Cables rise through a robot's turret rim and branch there; cover that place. Measure x forward and y left from the swivel axis, z up from the rim. Room on the rim: x −87 to 103, y −200 to −105, its outer corners rounded to 40 mm; at y −105 the turret steps up 20 mm. Inside stands a branch block, x −64 to −20, y −173 to −115, 50 mm high, its upright edges rounded to 4 mm, with screw feet out to y −185. M5 threads are in the rim at x −67 and 83, y −181. Two conduits leave upward through M32 × 1.5 glands at x 52, y −154 and x 8, y −150. Two pairs of motor leads, 9 and 7 mm thick and 8 and 6 mm thick, leave side by side toward the turret at x −52 and 0, z 46, in 25 mm grommets, and they are already connected when the cover goes on. Spatter, knocks and swinging conduits. 120 a year.

The leads are in place first, so the cover has to drop over them. Each 25 mm outlet is therefore open to the rim through a slit, which the leads slide up before their grommet closes the hole. The slits are 20 mm wide, because the pair at x −52, with 1 mm between its leads, is 17 mm across, and leaves the branch block only 4 mm before the wall, too short to lay one lead over the other. A slit of 12 mm would be 5 mm too narrow for it. The hole is still 5 mm wider than the slit, which keeps the grommet from slipping down. Below the grommet's flange 31 mm of the slit is left. The turret's step stands 1 mm behind the lower 20 mm, but the upper 11 mm would stay open to spatter, so a rubber plug fills that. It is 21 mm wide, hollowed on top to the flange, and pressed in over the step, on which its lip rests, so that it can't slide down.

The shape is a rounded box with two screw columns inside, 188 by 94 mm and 66 mm high, which leaves 11 mm over the branch block. Beside the block it is tighter: draft thickens the columns from 13 mm at the rim to 15.6 mm near the block's top, where the one at x −67 stands 2 mm from the block's edge. A column of 16 mm at the rim would leave 0.6 mm, and a sand casting strays by more. Sand-cast A356 gives the columns and the large corners in one piece. Folded sheet would need welded corners, and 120 a year won't repay a die.

Walls and roof are 5 mm, which the sand process fills, and the roof holds three turns of the glands' thread. The sides have 1.5 degrees of draft. The rim is faced to sit flat, and two long M5 screws go down through the columns, their heads sunk 3 mm.

CAD program (build123d, mm):

```python
"""Cable hood. Covers the place where the cables come up through the turret's rim and branch; it slides up the conduits. The rim's face is z = 150."""

import math
from functools import cache
from build123d import *

STOCK = 3
DRAFT = 1.5
CLEARANCE = {3: 3.4, 4: 4.5, 5: 5.5, 6: 6.6, 8: 9, 10: 11, 12: 13.5, 16: 18}
HEAD = {3: 5.5, 4: 7, 5: 8.5, 6: 10, 8: 13, 10: 16, 12: 18, 16: 24}                 # ISO 4762


def grid(us, vs):
    return [(u, v) for u in us for v in vs]


def both(size):
    return (-size, size)


RIM_R = 180
RIM_Z = (135, 150)
HOOD_X, HOOD_Y, HOOD_TOP, HOOD_WALL, HOOD_CORNER = (-86, 102), (-200, -106), 216, 5, 40
HOOD_SCREWS = grid((-67, 83), [-181])
HOOD_GLANDS = [(52, -154), (8, -150)]
GLAND = 32
HOOD_OUTLETS, HOOD_OUTLET, HOOD_SLIT = [(-52, 196), (0, 196)], 25, 20               # slit down to the rim, so that the hood drops over the leads; a rubber plug closes it above the turret's step
CUT = Mode.SUBTRACT
BELOW = (Align.CENTER, Align.CENTER, Align.MAX)


def sense(way):
    return -1 if way[0] == "-" else 1


def place(way, level, point=(0, 0)):
    k = "XYZ".index(way[-1])
    return Vector(*point[:k], level, *point[k:])


def seat(way, level, point=(0, 0)):
    """A place on a face that looks along way."""
    return Plane(place(way, level, point), x_dir=place(way, 0, (1, 0)), z_dir=place(way, sense(way))).location


def seats(way, level, points):
    return [seat(way, level, point) for point in points]


def across(axis, level):
    """The sketch plane square to an axis."""
    return {"X": Plane.YZ.offset(level), "Y": Plane.XZ.offset(-level), "Z": Plane.XY.offset(level)}[axis]


def outline(points, radius=0):
    """A polygon with rounded corners: one radius for all, or a third number at a point."""
    with BuildSketch() as sketch:
        corners = [p[:2] for p in points]
        clockwise = sum(a[0] * b[1] - a[1] * b[0] for a, b in zip(corners, corners[1:] + corners[:1])) < 0
        Polygon(*(corners[::-1] if clockwise else corners), align=None)
        for p in points:
            if r := (p[2] if len(p) > 2 else radius):
                fillet(sketch.vertices().sort_by_distance((*p[:2], 0))[0], r)
    return sketch.sketch


def oblong(us, vs, radius=0):
    return outline([(us[0], vs[0]), (us[1], vs[0]), (us[1], vs[1]), (us[0], vs[1])], radius)


def prism(sketch, axis, start, end, taper=0, mode=Mode.ADD):
    """Extrudes a sketch along an axis from one level to another."""
    way = place(axis, 1 if end > start else -1)
    faces = [face if face.normal_at().dot(way) > 0 else -face for face in (across(axis, start) * sketch).faces()]
    extrude(faces, amount=abs(end - start), dir=way, taper=taper, mode=mode)


def block(xs, ys, zs, mode=Mode.ADD):
    prism(oblong(xs, ys), "Z", *zs, mode=mode)


def drilled(places, d, depth):
    with Locations(*places):
        Cylinder(d / 2, depth, align=BELOW, mode=CUT)


def counterbored(places, size, depth, sink):
    drilled(places, CLEARANCE[size], depth)
    drilled(places, HEAD[size] + 1, sink)


def faced(way, level, us, vs, depth=2 * STOCK + 2, radius=0):
    """Takes the machining stock off a face."""
    prism(oblong(us, vs, radius), way[-1], level, level + sense(way) * depth, mode=CUT)


def hood_plan(inset=0):
    (x0, x1), (y0, y1) = HOOD_X, HOOD_Y
    return outline([(x0 + inset, y0 + inset, HOOD_CORNER - inset), (x1 - inset, y0 + inset, HOOD_CORNER - inset), (x1 - inset, y1 - inset, 14 - inset), (x0 + inset, y1 - inset, 14 - inset)])


@cache
def hood_casting():
    low = RIM_Z[1] - 2
    with BuildPart() as part:
        prism(hood_plan(), "Z", low, HOOD_TOP, DRAFT)
        fillet(part.edges().group_by(Axis.Z)[-1], 6)
        with BuildSketch(mode=Mode.PRIVATE) as room:
            add(hood_plan(HOOD_WALL))
            with Locations(*HOOD_SCREWS):
                Circle(6.5, mode=CUT)                                               # draft thickens the column toward the branch block
            fillet([v for v in room.vertices() if min(math.dist((v.X, v.Y), at) for at in HOOD_SCREWS) < 6.6], 5)
        with BuildPart(mode=CUT) as hollow:
            prism(room.sketch, "Z", low, HOOD_TOP - HOOD_WALL, DRAFT)
            fillet(hollow.edges().group_by(Axis.Z)[-1], 3)
    return part.part


with BuildPart() as part:
    add(hood_casting())
    faced("-Z", RIM_Z[1], both(RIM_R), both(2 * RIM_R))
    counterbored(seats("+Z", HOOD_TOP, HOOD_SCREWS), 5, HOOD_TOP - RIM_Z[1], 3)
    drilled(seats("+Z", HOOD_TOP, HOOD_GLANDS), GLAND, HOOD_WALL)
    drilled(seats("+Y", HOOD_Y[1], HOOD_OUTLETS), HOOD_OUTLET, 2 * HOOD_WALL)
    for x, z in HOOD_OUTLETS:
        block((x - HOOD_SLIT / 2, x + HOOD_SLIT / 2), (HOOD_Y[1] - 2 * HOOD_WALL, HOOD_Y[1]), (RIM_Z[1], z), CUT)

result = part.part
```
